- Holds the vertical main spindle of a lapping machine and guides a sliding sleeve outside.
- Datum: top pad of the gear case, z = 0, with a 330 mm bore for centring and M16 threads.
- Taper roller bearings: 170 x 260 x 57 mm, from z = -45 to 12; 180 x 280 x 64 mm, from z = 240 up. Shaft seal 260 x 290 x 15 mm, ending at z = 332.
- Grease shield under the lower bearing: ring 222 x 326 x 3 mm, from z = -48 to -45, held by six M6 screws on a 296 mm circle.
- Sleeve: 330 mm bore, sliding between z = 74 and 226, kept from turning by a 20 x 12 x 80 mm key centred at z = 143.
- A cam gear, 474 mm across, turns just above z = 25. A 12 mm stop pin stands below it at radius 207.
- Loads at peak: 12 kN down; 15 kN sideways at the lower bearing, 3.5 kN at the upper.
- Both bearings need greasing from outside. Slurry falls nearby.
- 40 a year.

One piece holds both bearing seats, the seal and the slide, so all can be turned true to one axis. GJL-300 suits a sliding face and damps vibration. At 40 a year it is cast from a foam pattern, then turned.

A 25 mm flange sits on the case; a spigot reaches down 45 mm to hold the lower bearing. Eight M16 screws stand on a 520 mm circle: their heads then clear the cam gear by 11 mm. The flange is 560 mm across.

The barrel is 329.9 mm outside, giving the sleeve 0.1 mm of play. Between the bearings its bore opens to 286 mm. That leaves a 22 mm wall, enough for the 8 mm grease way that climbs inside it to the upper bearing. Both ways start at nipples on the flange's rim, which stays in reach. Both nipples and their ways lie at z = 18. At z = 16 the way to the lower bearing would touch that bearing's shoulder face at z = 12, and the drill would break into the seat. The 2 mm more leave 2 mm of iron over the seat and 3 mm under the flange's top, or 2 mm at the nipples' threads. The upper bearing rests on a 12 mm shoulder, where 12 kN makes only about 1 MPa.

CAD program (CadQuery, mm):

```python
"""Spindle housing."""

from math import cos, radians, sin
import cadquery as cq


class Screws:
    """A pattern of like screws on a pitch circle."""

    def __init__(self, d, length, pcd, count, start=0):
        self.d, self.length, self.pcd, self.count, self.start = d, length, pcd, count, start


class Key:
    """A DIN 6885 A key on the +x side of its shaft; z is the height of its middle."""

    def __init__(self, shaft, b, h, length, z):
        self.shaft, self.b, self.h, self.length, self.z = shaft, b, h, length, z


class Ring:
    """A bearing, seal, lock nut, spacer or washer."""

    def __init__(self, bore, d, b):
        self.bore, self.d, self.b = bore, d, b


def polar(r, angle):
    return r * cos(radians(angle)), r * sin(radians(angle))


def radial(r, angle, z):
    """A plane facing outwards at radius r."""
    return cq.Plane(origin=(*polar(r, angle), z), xDir=(0, 0, -1), normal=(*polar(1, angle), 0))


CLEARANCE = {3: 3.2, 4: 4.5, 5: 5.5, 6: 6.6, 8: 9, 10: 11, 12: 13.5, 16: 17.5}
PITCH = {3: 0.5, 4: 0.7, 5: 0.8, 6: 1, 8: 1.25, 10: 1.5, 12: 1.75, 16: 2, 24: 3}
KEY_DEPTH = {7: 4, 8: 5, 9: 5.5, 11: 7, 12: 7.5, 14: 9}
PILOT = 0.12  # off a pilot over 300 across
TIGHT = 0.03  # interference of a pressed ring, pin or key
JACKET_LEAD = 1, 1.4  # chamfer at the mouth of a seal's bore: over its diameter, and length; 20 degrees
CRANE_THREAD = 16
CASE_TOP = 660
CASE_PAD = CASE_TOP + 5
FLANGE_D, FLANGE_TOP, BARREL_D, HOUSING_Z, HOUSING_TOP = 560, 690, 330, 620, 997
HOUSING_PCD, HOUSING_CORE, LOWER_SHOULDER, SHOULDER_L = 520, 286, 238, 25
HOUSING_SCREWS = Screws(16, 50, HOUSING_PCD, 8, 22.5)
UPPER_TAPER, UPPER_TAPER_Z = Ring(180, 280, 64), 905  # 32036
LOWER_TAPER = Ring(170, 260, 57)  # 32034
LOWER_TAPER_Z = HOUSING_Z + LOWER_TAPER.b
SPINDLE_SEAL = Ring(260, 290, 15)
PRELOAD_NUT = Ring(170, 220, 26)
GREASE_SHIELD = Ring(PRELOAD_NUT.d + 2, BARREL_D - 4, 3)
SHIELD_SCREWS = Screws(6, 12, 296, 6)
GREASE_WAY = 8
GREASE_R = 155
NIPPLE_THREAD = 10
PORT_DEEP = 12
GREASE_Z = LOWER_TAPER_Z + 6  # leaves 2 mm of iron between the way and the lower bearing's shoulder face
NIPPLES = [radial(FLANGE_D / 2, angle, GREASE_Z) for angle in (90, 100)]  # to the lower and the upper bearing
GREASE_PLUGS = [
    cq.Plane(origin=(*polar(GREASE_R, 100), HOUSING_TOP)),
    radial(BARREL_D / 2, 100, UPPER_TAPER_Z + UPPER_TAPER.b - 4),
]
GREASE_DEPTHS = [
    long + GREASE_WAY / 2 + 1
    for long in (
        (FLANGE_D - LOWER_SHOULDER) / 2,
        FLANGE_D / 2 - GREASE_R,
        HOUSING_TOP - GREASE_Z,
        (BARREL_D - UPPER_TAPER.d) / 2,
    )
]
STOP_PIN = 12
STOP_PIN_L = 35
STOP_PIN_R = 207
STOP_PIN_ANGLE = -90
SLEEVE_PLAY = 0.1
GUIDE_KEY = Key(BARREL_D, 20, 12, 80, 808)


def holes(screws, d, z, depth):
    """Cylinders on the screws' pitch circle, from z upwards, or downwards if depth is negative."""
    return (
        cq.Workplane("XY", origin=(0, 0, z))
        .polarArray(screws.pcd / 2, screws.start, 360, screws.count)
        .circle(d / 2)
        .extrude(depth)
    )


# The body, as (diameter, z) in the machine's frame
over, lead = JACKET_LEAD
pilot_d = BARREL_D - PILOT
sleeve_d = BARREL_D - SLEEVE_PLAY
seal_d = SPINDLE_SEAL.d - TIGHT
seal_z = HOUSING_TOP - SPINDLE_SEAL.b
upper_d = UPPER_TAPER.d - TIGHT
lower_d = LOWER_TAPER.d - TIGHT
core_z0, core_z1 = LOWER_TAPER_Z + SHOULDER_L, UPPER_TAPER_Z - SHOULDER_L

profile = [
    (pilot_d - 4, HOUSING_Z),
    (pilot_d, HOUSING_Z + 2),
    (pilot_d, CASE_PAD),
    (FLANGE_D, CASE_PAD),
    (FLANGE_D, FLANGE_TOP),
    (sleeve_d, FLANGE_TOP),
    (sleeve_d, HOUSING_TOP - 2),
    (sleeve_d - 4, HOUSING_TOP),
    (SPINDLE_SEAL.d + over, HOUSING_TOP),
    (seal_d, HOUSING_TOP - lead),
    (seal_d, seal_z),
    (UPPER_TAPER.d + 1, seal_z),
    (UPPER_TAPER.d + 1, UPPER_TAPER_Z + 52),
    (upper_d, UPPER_TAPER_Z + 52),
    (upper_d, UPPER_TAPER_Z),
    (256, UPPER_TAPER_Z),
    (256, core_z1),
    (HOUSING_CORE, core_z1 - 15),
    (HOUSING_CORE, core_z0 + 15),
    (LOWER_SHOULDER, core_z0),
    (LOWER_SHOULDER, LOWER_TAPER_Z),
    (lower_d, LOWER_TAPER_Z),
    (lower_d, HOUSING_Z),
]
housing = (
    cq.Workplane("XZ")
    .polyline([(d / 2, z) for d, z in profile])
    .close()
    .revolve(360, (0, 0, 0), (0, 1, 0))
)

# Screw holes and crane eyes
shield_depth = SHIELD_SCREWS.length + round(3.5 * PITCH[SHIELD_SCREWS.d] + 0.4)
housing = (
    housing
    .cut(holes(HOUSING_SCREWS, CLEARANCE[HOUSING_SCREWS.d], FLANGE_TOP, -HOUSING_SCREWS.length))
    .cut(holes(SHIELD_SCREWS, SHIELD_SCREWS.d, HOUSING_Z - GREASE_SHIELD.b, shield_depth))
    .cut(
        cq.Workplane("XY", origin=(0, 0, FLANGE_TOP))
        .pushPoints([(HOUSING_PCD / 2, 0), (-HOUSING_PCD / 2, 0)])
        .circle(CRANE_THREAD / 2)
        .extrude(CASE_PAD - FLANGE_TOP)
    )
)

# Guide key seat
housing = housing.cut(
    cq.Workplane(radial(GUIDE_KEY.shaft / 2 - KEY_DEPTH[GUIDE_KEY.h], 0, GUIDE_KEY.z))
    .slot2D(GUIDE_KEY.length, GUIDE_KEY.b - TIGHT)
    .extrude(GUIDE_KEY.h)
)

# Stop pin hole
housing = housing.cut(
    cq.Workplane("XY", origin=(*polar(STOP_PIN_R, STOP_PIN_ANGLE), CASE_PAD))
    .circle((STOP_PIN - TIGHT) / 2)
    .extrude(STOP_PIN_L)
)

# Grease ports and ways
for port in NIPPLES + GREASE_PLUGS:
    housing = housing.cut(cq.Workplane(port).circle(NIPPLE_THREAD / 2).extrude(-PORT_DEEP))
for port, depth in zip(NIPPLES + GREASE_PLUGS, GREASE_DEPTHS):
    housing = housing.cut(cq.Workplane(port).circle(GREASE_WAY / 2).extrude(-depth))

# The piece's own origin lies on the case pad
result = housing.translate((0, 0, -CASE_PAD))
```
